- Holds a swinging propeller blade on a small motor's rotor, and is its pivot.
- Datum: the top face of the rotor's boss, z up, mm.
- Below: thread M1.6 x 0.35 down to z -2.4; the first 0.5 mm is counterbored to 1.7. The motor's windings begin at z -2.75.
- Above: the blade's bore is 2.6 across. The head's seat is at z 3.1, in a recess 4.0 across and 1.0 deep. The blade needs 0.15 end play however hard the screw is tightened.
- Load: the blade pulls sideways with up to 38 N, about 2 mm above the boss.
- Users undo it at home with a small cross-head screwdriver.
- 800,000 a year.

A plain screw would clamp the blade, so this one has a shoulder. It is 2.4 mm across and 3.25 mm long, 0.15 more than the blade's seat, and it stops on the boss.

The shoulder also carries the bending. The blade's 38 N at 2 mm make 76 N mm. On the thread's 1.17 mm core alone that would be over 480 MPa, too much for this soft steel. On the shoulder it is 56 MPa, as long as the tightened thread keeps the shoulder seated. So the screw goes in with a drop of low-strength thread lock, which a small screwdriver still undoes, and it needs a fresh drop each time a user refits it. If it works loose, the thread takes the bending and can snap, and the blade flies off.

The thread is 2.3 mm long and ends 0.45 mm above the windings. The head, 3.8 x 1 mm, fits the recess and has a cross slot.

Every step is round and grows toward the head, so the screw is headed from wire with no chips and the thread is rolled. At 800,000 a year this beats turning. Nickel plating keeps rust off.

The part in CadQuery (millimetres):

```python
"""Blade screw. The shoulder seats on the bell's boss, so that the blade stays free."""

import cadquery as cq

BLADE_EYE_HIGH = 4.7
BLADE_PLAY = 0.15
BELL_BOSS_HIGH = 0.6
PIVOT_HEAD_D = 3.8
PIVOT_HEAD_HIGH = 1
PIVOT_D = 2.4
PIVOT_THREAD = 1.6
PIVOT_THREAD_LENGTH = 2.3
PIVOT_SHOULDER = BLADE_EYE_HIGH + BLADE_PLAY - PIVOT_HEAD_HIGH - BELL_BOSS_HIGH
CROSS, CROSS_DEPTH = (2.2, 0.55), 1


def cross_recess(reach, wide):
    return cq.Sketch().rect(reach, wide).rect(wide, reach).clean()


def blade_screw_profile():
    top, head, shoulder, thread = PIVOT_SHOULDER + PIVOT_HEAD_HIGH, PIVOT_HEAD_D / 2, PIVOT_D / 2, PIVOT_THREAD / 2
    return [(0, -PIVOT_THREAD_LENGTH), (thread - 0.25, -PIVOT_THREAD_LENGTH), (thread, 0.25 - PIVOT_THREAD_LENGTH), (thread, 0), (shoulder, 0),
            (shoulder, PIVOT_SHOULDER - 0.15), (shoulder + 0.15, PIVOT_SHOULDER), (head, PIVOT_SHOULDER), (head, top - 0.3), (head - 0.4, top), (0, top)]


top = PIVOT_SHOULDER + PIVOT_HEAD_HIGH
screw = cq.Workplane("XZ").polyline(blade_screw_profile()).close().revolve(360, (0, 0), (0, 1))
recess = cq.Workplane("XY", origin=(0, 0, top)).placeSketch(cross_recess(*CROSS)).extrude(-CROSS_DEPTH)

result = screw.cut(recess)
```
